Design the wheel that a rocking anchor lets through tooth by tooth, in a spring-driven toy. The gearing wants 18 steps a turn. Seen from the key side it turns anticlockwise, with up to 50 N mm on it. It is pressed on a knurled 3.04 mm seat, 3 mm long, against a shoulder.

The anchor rocks about an axis 21.3 mm from the wheel's. Its two hard steel pallets are 1 mm thick and 5 mm wide along the axis, centred 1 mm behind the shoulder. With the anchor level, the entry pallet's tip is 14.6 mm from the wheel's centre. At the ends of the rock a tip comes in to 12.3 mm, and it must not touch bottom. The anchor's arbor is 6 mm thick, and the head of the screw that holds the anchor on it faces the wheel and reaches 4.3 mm from the arbor's axis. The pallets run dry. We build 300 toys a year.

An outside radius of 15.5 mm lets the level entry pallet overlap the teeth by 0.9 mm, and stays 21.3 - 4.3 - 15.5 = 1.5 mm clear of the anchor's screw as it rocks past. The 18 teeth have radial fronts, which lead, and slanted backs that make room for a pallet dipping in behind each tip.

The spaces run down to 8 mm radius before the fillets. At 12.3 mm, as deep as a tip gets, the space is still 3 mm wide for a 1 mm pallet. Each tip keeps a land of 0.27 mm. The load there is 50 / 15.5 = 3.2 N.

Brass against hard steel is a pair that can run dry at this load. The wheel is 2 mm thick, so it sits centred under the pallets with 1.5 mm of their width to spare on each side. Bore and teeth are milled in one set-up, which keeps the tips true to the shaft. The 0.8 mm root fillets let a small end mill in.

The part in build123d (millimetres):

```python
"""Escape wheel."""

from math import cos, degrees, hypot, radians, sin
from build123d import *

TOOTH_LAND = 0.27
ROOT_R = 0.8
ESCAPE_R = 15.5
ESCAPE_TEETH = 18
ESCAPE_ROOT = 8
ESCAPE_T = 2
ESCAPE_BORE = 3


def polar(r, angle):
    return (r * cos(radians(angle)), r * sin(radians(angle)))


r = ESCAPE_R
teeth = ESCAPE_TEETH
root = ESCAPE_ROOT
t = ESCAPE_T
hole = ESCAPE_BORE
hand = 1

step, land = 360 / teeth, degrees(TOOTH_LAND / r)
corners = [polar(radius, hand * (k * step + lead)) for k in range(teeth) for radius, lead in ((r, -land), (r, 0), (root, 0))]
with BuildPart() as wheel:
    with BuildSketch() as outline:
        Polygon(*corners[::hand], align=None)
        fillet([v for v in outline.vertices() if hypot(v.X, v.Y) < root + 0.1], ROOT_R)
        Circle(hole / 2, mode=Mode.SUBTRACT)
    extrude(amount=t)

result = wheel.part
```
